A vehicle's front axle rocks 3° each way on a pin, and this washer keeps the pin from pulling out of its bushes. Measured from the shoulder at the end of the pin's 50 mm journal, a 3 mm thread relief comes first, then an M45 × 1.5 thread to 16.7 mm. A shaft nut 10 mm high and 65 mm across clamps the washer to the shoulder. On the shoulder's side it faces a bronze bush flange, 62 mm across with a 50 mm bore chamfered by 0.8 mm, with 0.3 mm of end play. The axle can pull with 2.15 kN. We need 50 a year, for dry indoor use.

Clamped by the nut, the washer turns with the pin and rubs on the bush's flange, so it should be harder than bronze and flat. I turn it from C45 bar and black it.

It is 62 mm across, the same as the flange, so the whole bronze face is used. Inside the chamfers about 830 mm² touch, and 2.15 kN gives 2.6 MPa. The 45.3 mm bore slips over the thread and still leaves a ring of metal on the pin's shoulder.

The thickness is 4 mm. That bridges the 3 mm relief, so the nut runs on full thread from its first turn, and the nut's far face still ends 2.7 mm inside the pin's end. Both edges, inside and out, have 0.5 mm chamfers, and either face can go to the bronze.

The part in CadQuery (millimetres):

```python
"""Pivot washer."""

import cadquery as cq

LEAD_IN = 0.5
PIN_THREAD = 45
BUSH_FLANGE_D = 62
PIVOT_WASHER_T = 4
WASHER_BORE = PIN_THREAD + 0.3

washer = (
    cq.Workplane("XY")
    .circle(BUSH_FLANGE_D / 2)
    .circle(WASHER_BORE / 2)
    .extrude(PIVOT_WASHER_T)
    .edges("%CIRCLE")
    .chamfer(LEAD_IN)
)

result = washer
```
